- Closes the rear of a robot joint over its encoder, and holds the sockets and the cable liner.
- Datum: the brake's rear face; z runs outward, angles about the axis.
- Brake: Ø99.94 spigot, 1.5 mm high; three M3 threads on a 107 mm circle at −30°, 90° and 210°.
- The assembled joint is pushed through a Ø116 bore, this end first.
- Encoder board: top at z = 10.6, with 4 mm foam on it that must be squeezed to about 2.9 mm. Its connector needs a 9 × 14 opening at 0°, radius 38.
- Sockets at radius 42, ending at z = 18.5: 9.5 × 9.5 at 210°, 9.5 × 6.5 at 170° (radial size first). Each plug's lever needs 3.5 × 5 mm more toward the axis. A flange 1.2 mm wider all round, its outer face at z = 10.6, keeps each socket behind the floor, with foam between.
- Liner: on the axis, with a Ø29 neck that grips a 2.5 mm floor.
- Load: plugging by hand. Dust and oil mist outside.
- 800 a year.

The part is a shallow round cup, so I turn it from 6061 bar, mill the openings and anodise it.

Its height follows from the foam. An inner floor at 13.5 mm squeezes 4 mm of foam to 2.9 mm on the board. With the 2.5 mm floor that the liner grips, the cap is 16 mm high.

The outside is Ø115.4, which passes the Ø116 bore. The inside is Ø100 and centres on the brake's spigot. The 7.7 mm wall between them takes three through holes of Ø3.4, with at least 1.8 mm of metal beside each, so the screws stay outside the encoder's room.

The socket windows have 0.1 mm of play a side, and a notch toward the axis for each plug's lever. Foam behind them can close those notches. The liner's hole is Ø29, with a 0.5 mm lead-in on the outside, where the liner is pushed in.

CAD program (CadQuery, mm):

```python
"""Medium cap, drawn in the joint's own frame: z runs inward, the brake's rear face is at z = -24 and the cap's outer face at z = -40.

So the brief's angles change sign: its sockets at 210 and 170 degrees are at 150 and 190 here. The screws are set out on a plane that faces outward, and keep the brief's angles.
"""

import cadquery as cq

CLEARANCE = {3: 3.4}  # ISO 273
LEAD_IN = 0.5

CAP_HEIGHT, CAP_FLOOR, WINDOW_PLAY, WINDOW_CORNER = 16, 2.5, 0.2, 1.5
LINER_WALL = 1.5
SOCKET_ANGLE = {"Motor": 150, "Brake": 190}  # the encoder's socket is at 0
SOCKET_MOUTH = {"Motor": (7, 7), "Brake": (7, 4)}  # Micro-Fit 3.0
SOCKET_WALL = 1.25
LATCH_NOTCH = (3.5, 5)
ENCODER_WINDOW = (9, 14)
BRAKE_SCREWS = 3
BOARD_SOCKET = 15.5

sleeve_d, sleeve_l = 116, 8
shaft_d, liner_bore = 35, 25
stator_d, brake_l = 100, 16

liner_d = liner_bore + 2 * LINER_WALL
brake_z = -sleeve_l - brake_l
brake_pcd = (sleeve_d + stator_d - 2) / 2
cap_d = sleeve_d - 0.6
cap_z = brake_z - CAP_HEIGHT
board_x = shaft_d / 2 + 5
socket_r = stator_d / 2 - 8


def socket_body(kind, grow=0):
    return [side + 2 * SOCKET_WALL + grow for side in SOCKET_MOUTH[kind]]


def cap_windows():
    """Angle, radius and size of each socket's window, and of the notches that pass a catch and take its plug's lever."""
    windows, (depth, width) = [(0, board_x + BOARD_SOCKET, ENCODER_WINDOW)], LATCH_NOTCH
    for kind, angle in SOCKET_ANGLE.items():
        size = socket_body(kind, WINDOW_PLAY)
        windows += [(angle, socket_r, size), (angle, socket_r - size[0] / 2, (2 * depth, width))]
    return windows


cap = (
    cq.Workplane("XY", origin=(0, 0, cap_z))
    .circle(cap_d / 2)
    .extrude(CAP_HEIGHT)
    .faces("<Z").edges().chamfer(1)
    .faces(">Z").workplane()
    .circle(stator_d / 2)
    .cutBlind(-(CAP_HEIGHT - CAP_FLOOR))
    .faces(">Z").edges().chamfer(0.3)
    .faces("<Z").workplane()
    .hole(liner_d + 1)
    .faces("<Z").edges(cq.selectors.RadiusNthSelector(0)).chamfer(LEAD_IN)
)

outward = cq.Plane(origin=(0, 0, cap_z), xDir=(1, 0, 0), normal=(0, 0, -1))
cap = (
    cap.copyWorkplane(cq.Workplane(outward))
    .polarArray(brake_pcd / 2, -30, 360, BRAKE_SCREWS)
    .hole(CLEARANCE[3])
)

for angle, radius, size in cap_windows():
    window = (
        cq.Workplane("XY", origin=(0, 0, cap_z))
        .center(radius, 0)
        .rect(*size)
        .extrude(CAP_FLOOR)
        .edges("|Z").fillet(WINDOW_CORNER)
        .rotate((0, 0, 0), (0, 0, 1), angle)
    )
    cap = cap.cut(window)

result = cap
```
